- Bearing for the pin at either end of a grapple's cylinder; two sit in each eye, pressed in from opposite faces.
- The eye is 76 mm wide, with a 48 mm bore.
- The pin is 39.85 mm in diameter. Lugs hold it, with their inner faces 49 mm to each side of the eye's middle.
- The eye must stay centred between the lugs, with about 0.5 mm of float a side.
- Load per eye: 151 kN at every grip, 176 kN in a shock. It swings slowly, through about 60°.
- Grease leaves the pin at the eye's middle.
- Stone dust all round. Yearly need: 600.

Between the eye's face and the lug lie 11 mm. I fill them with the bush's own flange, 10.5 mm thick and 54 mm across, which centres the eye and leaves the 0.5 mm of float. The bore runs on through the flange, so the pin is supported almost up to the lug.

That gives 44.5 mm of bore. Less 2 mm for a grease groove and 0.8 mm for the chamfers, 41.7 mm of it bears. In a shock each bush takes 88 kN: 88,000 / (40 x 41.7) = 53 MPa. Case-hardened 16MnCr5, turned and ground inside and out, stands that with dust about.

The part inside the eye is 34 mm long. Two bushes leave 8 mm between them, where the pin's grease collects. A groove 2 mm wide in each bore holds some of it. The outside is 0.06 mm over the seat, for the press fit.

The model, in FreeCAD:

```python
"""Eye bush. z = 0 is the flange's outer face, 48.5 from the eye's middle, and z runs into the eye."""

import FreeCAD as App
import Part
from FreeCAD import Vector

EDGE = 0.8  # twice the bush's own chamfers, which are 0.4
LUG_Y = 49
EYE_PIN_D = 40
END_FLOAT = 0.5
EYE_L = 76
EYE_BUSH = (EYE_PIN_D, 48, 34, 54, LUG_Y - END_FLOAT - EYE_L / 2)
BUSH_GROOVE = (2, 0.8)
BUSH_PRESS = 0.06


def flank(steps, inside=False, edge=EDGE):
    """The (radius, z) line of a stepped shaft or bore, with its outer corners chamfered."""
    side, line, start = -1 if inside else 1, [], 0
    for k, (d, end) in enumerate(steps):
        drops = [side * (d - steps[n][0]) / 2 if 0 <= n < len(steps) else 2 * edge for n in (k - 1, k + 1)]
        first, last = (min(edge, max(drop / 2, 0)) for drop in drops)
        line += [(d / 2 - side * first, start), (d / 2, start + first), (d / 2, end - last), (d / 2 - side * last, end)]
        start = end
    return list(dict.fromkeys(line))


def section(points):
    corners = [Vector(r, 0, z) for r, z in points]
    return Part.Face(Part.makePolygon(corners + corners[:1]))


def turned(outside, inside, edge=EDGE):
    return section(flank(inside, True, edge) + flank(outside, edge=edge)[::-1])


def bush_steps(bore, outside, length, flange, thick):
    seat = (outside + BUSH_PRESS, thick + length)
    return [(flange, thick), seat] if flange else [seat], [(bore, thick + length)]


def grease_groove(bore, outside, length, flange, thick):
    middle, (width, depth) = (thick + length) / 2, BUSH_GROOVE
    return bore + 2 * depth, middle - width / 2, middle + width / 2


sizes = EYE_BUSH

bush = turned(*bush_steps(*sizes), EDGE / 2).revolve(Vector(0, 0, 0), Vector(0, 0, 1), 360)
groove_d, z0, z1 = grease_groove(*sizes)
bush = bush.cut(Part.makeCylinder(groove_d / 2, z1 - z0, Vector(0, 0, z0)))

result = bush
Part.show(result)
```
